Please design the bearing housing for the steering handle of a walk-along pallet truck. It hangs under the steel deck, and the handle's upright spindle turns in it by 90° each way.

From the deck's underside, downward:
- At 0: four M6 countersunk screws come through the deck on a 78 mm circle. The deck has a 34 mm hole for the spindle.
- The spindle runs in two 6005 bearings, 25 x 47 x 12 mm. It will be cut to suit your spacing.
- At your lower end: an angle encoder, 62 mm across, held by two M3 screws on a 54.5 mm circle, 180° apart, each midway between two of the deck's screws.

The hood leaves a radius of 50 mm at the deck and 44 mm at 60 mm down; go no deeper than 70 mm. Someone may pull the handle sideways with 300 N, 630 mm above the deck's underside. Dry, indoors, 200 a year.

The pull makes 300 × 630 = 189 N m, which the two bearings hold as a couple. With a length of 58 mm their middles are 46 mm apart, so the upper one sees 300 × 682 / 46 = 4.4 kN and the lower one 4.1 kN, within the static rating of a 6005. A shorter housing would raise that quickly, and a longer one comes near the hood.

Everything is round about one axis, so I turn it from aluminium bar, which is quick to cut and light. Both seats are 46.98 mm, a light press on the 47 mm rings. Between them the bore is 41 mm, which leaves a 3 mm shoulder for each ring. Chamfers start the bearings.

The top flange is 90 mm across and 10 mm thick. Its M6 threads get 1.7 diameters of aluminium, for about 1.7 kN on a screw.

Below the flange the body is 62 mm, the encoder's own diameter. That leaves a 7.5 mm wall round the lower bearing, and the M3 threads, 9 mm deep, run in the middle of it.

The model, in CadQuery:

```python
"""Tiller housing. z = 0 is its lower end, at the encoder, and z points up; the deck's underside is at z = 58."""

import cadquery as cq

PITCH = {3: 0.5, 4: 0.7, 5: 0.8, 6: 1, 8: 1.25, 10: 1.5, 12: 1.75, 16: 2}  # ISO 261
BEARING = {6004: (20, 42, 12, 27), 6005: (25, 47, 12, 32), 6204: (20, 47, 14, 28.6), 6207: (35, 72, 17, 46), 6304: (20, 52, 15, 30.4)}  # bore, outside, width, inner ring
LEAD_IN = 0.5
SEAT_GRIP = 0.02
HOUSING_D, HOUSING_L, HOUSING_FLANGE, HOUSING_PCD, ENCODER_PCD = 62, 58, (90, 10), 78, 54.5
HOUSING_BORE = 41
ENCODER_THREAD = (3, 9)


def tapped_hole(d, thread):
    """A blind thread from z = 0 up, drilled three pitches deeper."""
    core, depth = d - PITCH[d], thread + 3 * PITCH[d]
    return (
        cq.Workplane("XZ")
        .polyline([(0, 0), (d / 2, 0), (d / 2, thread), (core / 2, thread), (core / 2, depth), (0, depth + 0.3 * core)])
        .close()
        .revolve(360, (0, 0, 0), (0, 1, 0))
    )


seat_d, seat_w = BEARING[6005][1] - SEAT_GRIP, BEARING[6005][2]
housing = (
    cq.Workplane("XZ")
    .polyline([
        (seat_d / 2, 0),
        (HOUSING_D / 2, 0),
        (HOUSING_D / 2, HOUSING_L - HOUSING_FLANGE[1]),
        (HOUSING_FLANGE[0] / 2, HOUSING_L - HOUSING_FLANGE[1]),
        (HOUSING_FLANGE[0] / 2, HOUSING_L),
        (seat_d / 2, HOUSING_L),
        (seat_d / 2, HOUSING_L - seat_w),
        (HOUSING_BORE / 2, HOUSING_L - seat_w),
        (HOUSING_BORE / 2, seat_w),
        (seat_d / 2, seat_w),
    ])
    .close()
    .revolve(360, (0, 0, 0), (0, 1, 0))
)

# The chamfers at the mouths of the bearing seats
housing = housing.faces("<Z or >Z").edges(cq.selectors.RadiusNthSelector(0)).chamfer(LEAD_IN)

flange_holes = (
    cq.Workplane("XY", origin=(0, 0, HOUSING_L - HOUSING_FLANGE[1]))
    .polarArray(HOUSING_PCD / 2, 45, 360, 4)
    .circle(6 / 2)
    .extrude(HOUSING_FLANGE[1])
)
housing = housing.cut(flange_holes)

encoder_hole = tapped_hole(*ENCODER_THREAD)
for y in (ENCODER_PCD / 2, -ENCODER_PCD / 2):
    housing = housing.cut(encoder_hole.translate((0, y, 0)))

result = housing
```
